- Job: carry weight on a flat steel way while leaving sideways movement free; another way does the steering.
- The way is 44.45 mm wide, and its top is 13.3 mm above the floor of an oil trough. The oil is 32 mm deep.
- The supported frame sits 106 mm above that floor, on two M12 screws spaced 110 mm along the way.
- One end takes a rubber wiper: two M8 screws, 42 mm apart, 57 mm above the floor.
- From the way's centre there is 39 mm of room on one side, and 36.2 mm on the other, where a gear rack may run alongside.
- It carries up to 10 kN, moving at no more than 110 mm/s, often stopping and starting.
- A stone saw uses four; we need 240 a year.

Since this shoe must not steer, its underside is simply flat and wider than the way: 69.85 mm against 44.45 mm. It overhangs the way by 12.7 mm each side, so the room it has to drift, 1.3 mm towards the rack and 4 mm the other way, costs no bearing width.

I mill it from grey iron, which slides well on oiled steel. It is 180 mm long and 92.7 mm high, which fills the space from the way to the frame.

Frequent starts call for oil already under the face. Three grooves, 6.35 mm wide and 1.5 mm deep, cross the underside 50 mm apart. They lie below the oil's surface and are open at both sides, so they refill themselves.

What remains bears on 44.45 x 161 mm, so 10 kN gives 1.4 MPa. The frame's M12 holes go 26 mm deep into the top; the wiper's M8 holes go 18 mm into one end.

The model, in OpenSCAD:

```openscad
// Flat shoe. z = 0 is its underside, 13.3 above the trough's floor; the way runs along Y.

$fn = 96;
eps = 0.01;

FLAT_WAY = [44.45, 9.3];
BED_T = 4;
SHOE_W = 69.85;
SHOE_L = 180;
SHOE_H = 84;
SHOE_LIFT = 22;
FLAT_TOP = BED_T + FLAT_WAY[1];
SHOE_TOP = SHOE_LIFT + SHOE_H;
SHOE_SCREWS = row(2, 110);
OIL_GROOVE = [6.35, 1.5];
OIL_GROOVE_YS = row(3, 50);
WIPER_SCREWS = [for (x = row(2, 42)) [x, 57]];

function row(count, pitch, middle = 0) =
    [for (k = [0 : count - 1]) middle + (k - (count - 1) / 2) * pitch];

// lift: its underside over the trough's floor. The wiper sits at its +Y end.
module shoe_block(lift) {
    top = SHOE_TOP - lift;
    difference() {
        translate([-SHOE_W / 2, -SHOE_L / 2, 0])
            cube([SHOE_W, SHOE_L, top]);
        for (y = SHOE_SCREWS)
            translate([0, y, top - 26])
                cylinder(d = 12, h = 26 + eps);
        for (s = WIPER_SCREWS)
            translate([s[0], SHOE_L / 2 - 18, s[1] - lift])
                rotate([-90, 0, 0])
                    cylinder(d = 8, h = 18 + eps);
    }
}

difference() {
    shoe_block(FLAT_TOP);
    for (y = OIL_GROOVE_YS)
        translate([-SHOE_W / 2 - eps, y - OIL_GROOVE[0] / 2, -eps])
            cube([SHOE_W + 2 * eps, OIL_GROOVE[0], OIL_GROOVE[1] + eps]);
}
```
